This part joins a laser soldering head's lens barrel, camera tube, fibre block and bracket on one optical axis; heights count from its underside, where the barrel's shoulder bears. The barrel's 29.94 mm spigot rises to 24 mm and is clocked by a 4 mm pin from behind at 5 mm; a 22 mm camera lens, 4 mm thick, must sit at 25.5 mm; above it the tube, also 29.94 mm, slides with its end between 27 and 32 mm, must lock anywhere, and has a collar that comes down to 47 mm. The laser beam enters from the left at 14 mm, through 12.5 mm. The fibre block lies 21 mm left of the axis, with M3 screws 10.5 mm to the front at 25 mm and 10.5 mm to the rear at 37 mm, and the bracket 21 mm behind it, with M3 screws 16.5 mm to each side at 8 and 30 mm; 150 a year, no stray reflections.

Barrel, lens and tube must share one axis, so one block holds all three. It is milled from square 6061 bar, 42 x 42 x 47 mm, and anodised black against reflections.

A 30 mm bore from each end takes the spigots with 0.06 mm of play. Between the bores stays a thin web. Its 22.1 mm seat centres the camera lens, which lies on a ledge 1 mm wide at 25.5 mm and leaves a 20 mm view.

- The web starts at 24.5 mm, 0.5 mm above the barrel, and ends at 26.5 mm, 0.5 mm below the tube's lowest point.
- M3 threads in the front, at 5 and 34 mm, lock barrel and tube separately, so the camera can be focused without moving the laser.
- The clocking pin slides through a 4.02 mm hole.
- The bracket's threads lie in the corners, where the square leaves metal round the bore.

CAD program (OpenSCAD, mm):

```openscad
// Head body. Its underside, from which the brief counts heights, lies at z = 90; the optical axis is Z.

$fn = 96;
eps = 0.01;

// Turns that point Z away from a face
UP = [0, 0, 0];
DOWN = [180, 0, 0];
LEFT = [0, -90, 0];
FRONT = [90, 0, 0];
BACK = [-90, 0, 0];
SIDES = [-1, 1];

PITCH = 0.5;  // M3, ISO metric coarse
DOWEL_D = 4;
SLIP = 0.02;
LEAD_IN = 0.5;
BODY_HALF = 21;
BODY_Z = 90;
BODY_TOP = 137;
BODY_BORE = 30;
MIRROR_Z = 104;
BODY_SCREWS = [for (z = [98, 120], s = SIDES) [16.5 * s, BODY_HALF, z]];
BARREL_LOCK = [0, -BODY_HALF, 95];
TUBE_LOCK = [0, -BODY_HALF, 124];
BARREL_PIN = [0, BODY_HALF, BARREL_LOCK.z];
RELAY_D = 22;
RELAY_Z = 115.5;
RELAY_LEDGE = 1;
SIDE_BORE = 12.5;
SIDE_SCREWS = [for (s = SIDES) [-BODY_HALF, 10.5 * s, 121 + 6 * s]];
SIDE_PORT = [-BODY_HALF, 0, MIRROR_Z];

// Places of holes and screws: each lies on a face that looks this way.
module spots(way, points) {
    for (point = points)
        translate(point) rotate(way) children();
}

module peg(d, z0, z1) {
    translate([0, 0, z0]) cylinder(d = d, h = z1 - z0);
}

module hole(d, depth) {
    peg(d, -depth, eps);
}

// Blind threads; the drill goes three pitches deeper.
module tapped(m, depth) {
    hole(m, depth);
    hole(m - PITCH, depth + 3 * PITCH);
}

module lead_in(d) {
    translate([0, 0, -LEAD_IN - eps])
        cylinder(r1 = d / 2 - eps, r2 = d / 2 + LEAD_IN + eps, h = LEAD_IN + 2 * eps);
}

// Holes that slide over dowels, which come in at these places.
module dowel_hole(depth, d = DOWEL_D) {
    hole(d + SLIP, depth);
    lead_in(d + SLIP);
}

// A block with round upright corners.
module slab(x0, x1, y0, y1, z0, z1, radius) {
    translate([x0, y0, z0])
        linear_extrude(z1 - z0)
            offset(r = radius) offset(delta = -radius)
                square([x1 - x0, y1 - y0]);
}

difference() {
    slab(-BODY_HALF, BODY_HALF, -BODY_HALF, BODY_HALF, BODY_Z, BODY_TOP, 1);
    peg(BODY_BORE, BODY_Z - eps, RELAY_Z - RELAY_LEDGE);
    peg(BODY_BORE, RELAY_Z + RELAY_LEDGE, BODY_TOP + eps);
    peg(RELAY_D + 0.1, RELAY_Z, BODY_TOP + eps);
    peg(RELAY_D - 2 * RELAY_LEDGE, BODY_Z - eps, BODY_TOP + eps);
    spots(DOWN, [[0, 0, BODY_Z]]) lead_in(BODY_BORE);
    spots(UP, [[0, 0, BODY_TOP]]) lead_in(BODY_BORE);
    spots(BACK, [BARREL_PIN]) dowel_hole(BODY_HALF);
    spots(LEFT, [SIDE_PORT]) hole(SIDE_BORE, BODY_HALF);
    spots(BACK, BODY_SCREWS) tapped(3, 8.5);
    spots(LEFT, SIDE_SCREWS) tapped(3, 6);
    spots(FRONT, [BARREL_LOCK, TUBE_LOCK]) hole(3, BODY_HALF);
}
```
